Please design the rear wall of a flat hand-shower head. Origin: the head's centre; y points away from the handle.

- Front: a flat steel plate, 80 x 110 mm with R3 corners and 1 mm thick. It carries 30 nozzles on a silicone mat 0.8 mm thick. The plate's back is bare round the rim for 13 mm and in ten 8 mm circles at x = ±11.5, y = 0, ±15 and ±30.
- Between your part and the front plate, water needs a 2 mm gap, mat included.
- Handle: a flat, 9.3 mm wide, lies along x = 0 behind your part and is welded to it. Its 7 mm port is at y = -31.

Pressure is 3 bar when spraying on the strongest mains, and 4 bar when the jets are partly limed. Water reaches 80 °C. The back is seen and handled, and the head should be thin and light. We build 30,000 a year.

A plain 1 mm sheet held only at its rim would see some 900 MPa at 4 bar, far past yield. The ten bare circles allow ties to the front plate, so I press the ties into the sheet itself.

The part is 1 mm stainless 304, blanked, pressed to a pan 2 mm deep, trimmed and pierced. The pan forms the water gap, and its flat rim, about 3 mm wide, takes the seam to the front plate. No spacer or frame is needed.

Ten dimples rise 2 mm to touch the front plate. Their sides slope at 35 degrees with rounded edges, so the sheet stretches without splitting, and they pass the mat's holes. Each ends in a flat 2.8 mm across, room for a ring weld 2 mm across and 0.5 mm wide. A corner dimple holds about 24 x 18 mm of plate: 175 N at 4 bar, or 56 MPa in that weld.

A 7 mm hole meets the handle's port. The dimples leave the strip along x = 0 flat for the handle.

The part in CadQuery (millimetres):

```python
"""Back plate."""

from math import radians, tan
import cadquery as cq

FEED_Z = 160
FEED_D = 7
HEAD_W = 80
HEAD_L = 110
HEAD_R = 3
HEAD_Z = 191
BACK_T = 1
PAN_H, PAN_RIM, PAN_R, PAN_SLOPE = 2, 3.5, 8, 35  # the water gap is pressed into the back plate
NOZZLES = (11.5, 15, 5, 6)  # pitches, columns, rows
STAYS = (2 * NOZZLES[0], NOZZLES[1], 2, 5)
STAY_D = 3.4


def rounded_rect(width, length, radius):
    return cq.Sketch().rect(width, length).vertices().fillet(radius)


def pan_form(lift, margin=0):
    """All that lies behind the back plate's outer (lift 0) or inner face, out to margin round the plate."""
    shift, run, top = 2 * lift * tan(radians(PAN_SLOPE / 2)), PAN_H / tan(radians(PAN_SLOPE)), PAN_H + lift
    pan = (
        cq.Workplane("XY", origin=(0, 0, top))
        .placeSketch(
            rounded_rect(HEAD_W - 2 * PAN_RIM - shift, HEAD_L - 2 * PAN_RIM - shift, PAN_R - shift / 2)
        )
        .extrude(-PAN_H, taper=90 - PAN_SLOPE)
    )
    stay = cq.Solid.makeCone((STAY_D + shift) / 2 + run, (STAY_D + shift) / 2, PAN_H)
    stays = (
        cq.Workplane("XY", origin=(0, 0, lift))
        .rarray(*STAYS)
        .eachpoint(lambda loc: stay.moved(loc))
    )
    form = (
        cq.Workplane("XY", origin=(0, 0, top))
        .placeSketch(rounded_rect(HEAD_W + 2 * margin, HEAD_L + 2 * margin, HEAD_R))
        .extrude(-top - 10)
        .cut(pan)
        .union(stays)
    )
    for z, r in ((lift, 2 * BACK_T - lift), (top, BACK_T + lift)):
        level = cq.selectors.BoxSelector(
            (-HEAD_W / 2 + 2, -HEAD_L / 2 + 2, z - 0.01),
            (HEAD_W / 2 - 2, HEAD_L / 2 - 2, z + 0.01),
        )
        form = form.edges(level).fillet(r)
    return form


feed_hole = (
    cq.Workplane("XY")
    .center(0, FEED_Z - HEAD_Z)
    .circle(FEED_D / 2)
    .extrude(2 * BACK_T, both=True)
)

plate = pan_form(BACK_T).cut(pan_form(0, 1)).cut(feed_hole)

result = plate
```
